The right arm of a palm-sized toy robot ends in a rigid, bent forearm with a blocky fist, which a child grips to pose the arm. It hangs from a shoulder cap that turns on an axis; measured outward along that axis from the cap's inner face and down from the axis, the cap's socket is 5.2 mm wide (4.6 to 9.8 mm out) and 6.1 mm front to back at its mouth, 5.8 mm down, and narrows slightly upward. The toy-standard pull of 70 N for ten seconds may act anywhere on the arm, everything must stay outboard of the cap's inner face to clear the body, and 200,000 are wanted yearly.

Nothing has to move below the shoulder, so elbow, forearm and fist are one ABS moulding. A tenon of 7 × 7 mm, 4 mm long, is bonded into the cap. Less its rounded edges, it has some 82 mm² of flat side face, so a straight pull of 70 N puts about 0.9 MPa on the bond.

A pull across the fist is worse, and sets the tenon's size. A cored tenon of 5 × 6 mm would fit the socket of the brief. At the fist's middle the pull would bend it to 70 × 17.5 / 29 = 42 MPa, against about 45 MPa short-term yield, but at the knuckles' lower edge to 70 × 23 / 29 = 56 MPa. An outward pull would also twist it: even at the fist's middle, 31 MPa of bending and 29 MPa of shear would act together like 60 MPa, a third over yield, so the fist would miss the 70 N. An elbow cored open on one side would resist the twist less still.

So tenon and elbow are solid and 7 × 7 mm, and the upper arm between them is solid and 9 × 7.6 mm. At the knuckles' lower edge a pull across bends this tenon to 70 × 23 / 55 = 29 MPa. An outward one puts 21 MPa of bending and 16 MPa of shear on it, which act together like 35 MPa, under four fifths of yield. The neck from elbow to forearm, 6.1 × 6.6 mm, has a shorter lever. The solid parts show sink marks and lengthen the moulding cycle, and the bond must fill the hollows in the tenon's faces.

The socket of the brief is too small for this tenon. The cap's designer is asked to widen it, mostly inward, to 7.2 mm (2.2 to 9.4 mm out) and 7.1 mm front to back at its mouth; over 2 mm of wall stays toward the body. First mouldings, bonded into their caps, must still be pulled at the fist.

The mould opens sideways, along the shoulder's axis, with 1° of draft from a parting 6 mm out. Solid, the fist would be almost 8 mm thick and would sink, so pockets from the body's side, where nobody looks, thin most of forearm and fist to between 1.3 and 3.2 mm. The forearm droops 15° from the elbow. Cuff, thumb, knuckles and three flutes are modelled on for looks.

The part in CadQuery (millimetres):

```python
"""Right forearm, built as a left one and mirrored at the end.

Sizes are in the left arm's frame: x outward from the cap's inner face, y to the back, z up from the shoulder's axis.
In the mirrored result outward is -x."""

import math
import cadquery as cq

DRAFT = 0.7  # degrees
ARM_PARTING = 6
ARM_TOP = -5.8
TENON_X, TENON_D, TENON_L = (2.3, 9.3), 7, 4  # the cap's socket must be widened to suit
UPPER_ARM_X, UPPER_ARM_D, UPPER_ARM_LOW = (2, 11), 7.6, -11.5
ELBOW_Z, ELBOW_X, ELBOW_D, ELBOW_DISC_D, ELBOW_DISC_X, DROOP = -13, (3.6, 10.6), 7, 4.4, 11.8, 15
FOREARM_X, FOREARM_S, FOREARM_H = (4.2, 11.1), (4.5, 12), 7.4  # s runs from the elbow to the knuckles
FIST_X, FIST_S, FIST_H = (3.9, 11.6), (11.6, 16.8), 8.8
KNUCKLE_X, KNUCKLE_S, KNUCKLE_T = (4.8, 10.2), 18, (-4.7, 3)
CUFF_X, CUFF_S, CUFF_T = 1.9, (5.4, 10.4), (1.4, 4.3)
THUMB_X, THUMB_S, THUMB_T = 2, (12, 15.6), (-4, -1.2)
PAD_X, PAD_S, PAD_H = 12.2, (8.5, 14), 4
FLUTE_S, FLUTE_W, FLUTE_X = (6.4, 8, 9.6), 0.8, 7.8


def tan(angle):
    return math.tan(math.radians(angle))


def rod(root, tip, d, draft=0.0):
    """A round post or core pin, d across at its tip and thicker toward its root by the draft."""
    root = cq.Vector(*root)
    way = cq.Vector(*tip) - root
    if draft:
        solid = cq.Solid.makeCone(d / 2 + way.Length * tan(draft), d / 2, way.Length, root, way)
    else:
        solid = cq.Solid.makeCylinder(d / 2, way.Length, root, way)
    return cq.Workplane(obj=solid)


def block(xs, ys, zs, draft=DRAFT):
    """A block between two x, two y and two z; it has that size at the first x and narrows toward the second."""
    (root, tip), (y0, y1), (z0, z1) = xs, ys, zs
    length, width, height = abs(tip - root), abs(y1 - y0), abs(z1 - z0)
    narrowing = 2 * length * tan(draft)
    plane = cq.Plane((root, (y0 + y1) / 2, (z0 + z1) / 2), (0, 1, 0), (tip - root, 0, 0))
    return (
        cq.Workplane(plane)
        .rect(width, height)
        .workplane(offset=length)
        .rect(width - narrowing, height - narrowing)
        .loft()
    )


def both(size):
    return -size, size


def at_elbow(piece):
    return piece.rotate((0, 0, 0), (1, 0, 0), DROOP).translate((0, 0, ELBOW_Z))


def arm_block(xs, ys, zs, edge):
    """A block with rounded edges that narrows to both sides from the arm's parting."""
    halves = [block((ARM_PARTING, x), ys, zs, 1) for x in xs if x != ARM_PARTING]
    piece = halves[0]
    for half in halves[1:]:
        piece = piece.union(half)
    return piece.edges().filter(lambda e: abs(e.Center().x - ARM_PARTING) > 0.01).fillet(edge)


def on_forearm(xs, s, t, edge):
    return at_elbow(arm_block(xs, (-s[0], -s[1]), t, edge))


def forearm_pockets():
    """Cored out from the side toward the body; tenon, upper arm and elbow stay solid, for a pull at the fist bends and twists them."""
    wall = 1.3
    return [at_elbow(block((0, FOREARM_X[1] - wall), (-FOREARM_S[0] - wall, wall - FOREARM_S[1] + 0.3), (wall - FOREARM_H / 2, CUFF_T[0]))),
            at_elbow(block((0, FIST_X[1] - wall), (-FIST_S[0] - wall + 0.5, wall - FIST_S[1]), (THUMB_T[1], FIST_H / 2 - wall)))]


elbow_disc = (
    rod((ARM_PARTING, 0, ELBOW_Z + 0.8), (ELBOW_DISC_X, 0, ELBOW_Z + 0.8), ELBOW_DISC_D, 1)
    .faces(">X").edges().chamfer(0.3)
)

arm = (
    arm_block(UPPER_ARM_X, both(UPPER_ARM_D / 2), (UPPER_ARM_LOW, ARM_TOP), 0.5)
    .union(arm_block(ELBOW_X, both(ELBOW_D / 2), (ELBOW_Z - ELBOW_D / 2, UPPER_ARM_LOW + 1), 0.9))
    .union(on_forearm((FOREARM_X[0] + 0.2, ELBOW_X[1] - 0.1), (0, FOREARM_S[0] + 1), both(ELBOW_D / 2 - 0.2), 0.6))  # neck
    .union(on_forearm(FOREARM_X, FOREARM_S, both(FOREARM_H / 2), 0.9))
    .union(on_forearm(FIST_X, FIST_S, both(FIST_H / 2), 1))
    .union(on_forearm(KNUCKLE_X, (FIST_S[1] - 2.5, KNUCKLE_S), KNUCKLE_T, 0.5))
    .union(on_forearm((CUFF_X, ARM_PARTING), CUFF_S, CUFF_T, 0.5))
    .union(on_forearm((THUMB_X, ARM_PARTING), THUMB_S, THUMB_T, 0.4))
    .union(on_forearm((ARM_PARTING, PAD_X), PAD_S, both(PAD_H / 2), 0.4))
    .union(elbow_disc)
)
for s in FLUTE_S:  # flutes over the outer edge of the forearm
    arm = arm.cut(at_elbow(rod((PAD_X, -s, FOREARM_H / 2 - 0.1), (FLUTE_X, -s, FOREARM_H / 2), FLUTE_W, 3)))
    arm = arm.cut(at_elbow(rod((FOREARM_X[1], -s, FOREARM_H), (FOREARM_X[1], -s, PAD_H / 2 + 0.1), FLUTE_W)))
arm = arm.union(arm_block(TENON_X, both(TENON_D / 2), (ARM_TOP - 1, ARM_TOP + TENON_L), 0.5))  # tenon
for pocket in forearm_pockets():
    arm = arm.cut(pocket)

result = arm.mirror("YZ")
```
